- Carries a wall cabinet on a rail fixed to the wall. Datum: the rail's ledge and the cabinet's middle.
- The rail is 200 mm long. Behind its lip is a slot 2.4 mm wide and 12 mm deep, with the ledge as its floor. The cabinet may sit up to 15 mm off-centre on it.
- The cabinet is 260 mm wide. Its two 15 mm side boards have their centres 122.5 mm from the middle. Their rear edges have pilots for 3.5 mm countersunk wood screws, 7 and 31 mm above the ledge.
- Nothing may stand proud towards the wall or reach past the cabinet's sides.
- Worst load: 490 N down, together with 113 N pulling away from the wall.
- Damp air; 10,000 a year.

The rail's slot limits the thickness, so I start from 2 mm flat bar in 6063 aluminium, which does not rust. It is sawn to 259 mm, half a millimetre short of the cabinet at each end, so it does not reach past the sides.

The bar is 38.1 mm wide, enough for two screws per side, 24 mm apart. Their holes are 4.5 mm, countersunk to 7 mm on the wall face, so the heads lie flush.

The worst case is a cabinet pushed 15 mm off-centre. Then one side hangs 37.5 mm beyond the rail's end. The outward pull bends the bar on its thin axis: 57 N × 37.5 mm / 25.4 mm³ = 84 MPa. The weight adds 245 × 37.5 / 484 = 19 MPa. The sum, about 103 MPa, is under the alloy's yield of roughly 170 MPa.

The part in CadQuery (millimetres):

```python
"""Hanger. It has its wall face at y = 0 and +y toward the room."""

import cadquery as cq

WIDTH = 260
BOARD = 15
FLAT = 2  # thickness, which is the air gap between cabinet and wall
HANGER_LENGTH, HANGER_WIDTH, HANGER_HOLE = WIDTH - 1, 38.1, 4.5
HANGER_SCREWS = (HANGER_WIDTH / 2 - 12, HANGER_WIDTH / 2 + 12)  # above the bar's lower edge
WOOD_HEAD = 7
SIDE_X = [s * (WIDTH - BOARD) / 2 for s in (-1, 1)]
HANGER_HOLES = [(x, z) for x in SIDE_X for z in HANGER_SCREWS]

hanger = (
    cq.Workplane("XY")
    .box(HANGER_LENGTH, FLAT, HANGER_WIDTH, centered=(True, False, False))
    .copyWorkplane(cq.Workplane("XZ"))
    .pushPoints(HANGER_HOLES)
    .cskHole(HANGER_HOLE, WOOD_HEAD, 90)
)

result = hanger
```
